- This is the iron of a motor built into a lathe spindle: it carries the winding and leads the magnets' flux.
- Rotor: 112.8 mm outside, eight poles, magnets 200 mm long; up to 5,000 rpm.
- Housing: bore 166 H6 with a water-cooled wall. The core enters from the rear, against a shoulder that opens to 162 mm; the magnets start level with that shoulder.
- Winding: three phases, 132 turns each, drawn in from the bore. Each conductor has 1.82 mm² of copper, for 27.3 A at 15 A/mm². Slots need room for a 0.3 mm liner and a 1 mm wedge.
- Torque on the core: 161 Nm at peak. It should turn smoothly, as ripple marks the workpiece.
- The inverter weakens the field at high speed.
- Both ends are potted in epoxy. Yearly need: 500.

Eight poles at 5,000 rpm give 4 × 83.3 = 333 Hz, so I use 0.35 mm electrical sheet to limit eddy currents. All sheets are alike: one die stamps and interlocks them into a 200 mm stack.

Thirty-six slots make 4.5 per pole. The poles therefore never all line up with teeth together, which reduces cogging. Each slot holds 22 conductors, or 40 mm² of copper. After liner and wedge it has about 89 mm², a fill of 45%, which can still be drawn in.

The teeth are 5 wide with parallel flanks, so flux density stays even along them. Half a pole's flux needs about 4.5 × 5 × 2/π / 2 = 7.2 mm of yoke; there is 8.5. Slot mouths of 2 mm add leakage inductance, which helps field weakening.

The outside is ground to 166.1. That shrink fit carries 161 / 0.083 = 1.9 kN of friction without a key and presses the core against the cooled wall.

The model, in build123d:

```python
"""Stator core."""

import math
from build123d import *

STATOR_SHRINK = 0.1
CORE_L = 200
CORE_D = 166
CORE_BORE = 114
SLOTS = 36
TOOTH_W = 5
SLOT_TOP_R = 59
SLOT_FLOOR_R = 74.5
SLOT_MOUTH = 2


def slot(top_r, liner=0):
    """The room between two teeth with parallel flanks."""
    side = [(r, (2 * math.pi * r / SLOTS - TOOTH_W) / 2 - liner) for r in (top_r, SLOT_FLOOR_R)]
    return [(r, -y) for r, y in side] + side[::-1]


d = CORE_D + STATOR_SHRINK

with BuildPart() as core:
    with BuildSketch():
        Circle(d / 2)
        Circle(CORE_BORE / 2, mode=Mode.SUBTRACT)
        with PolarLocations(0, SLOTS):
            Polygon(*slot(SLOT_TOP_R), align=None, mode=Mode.SUBTRACT)
        with PolarLocations(CORE_BORE / 2, SLOTS):
            Rectangle(6, SLOT_MOUTH, mode=Mode.SUBTRACT)
    extrude(amount=CORE_L)

result = core.part
```
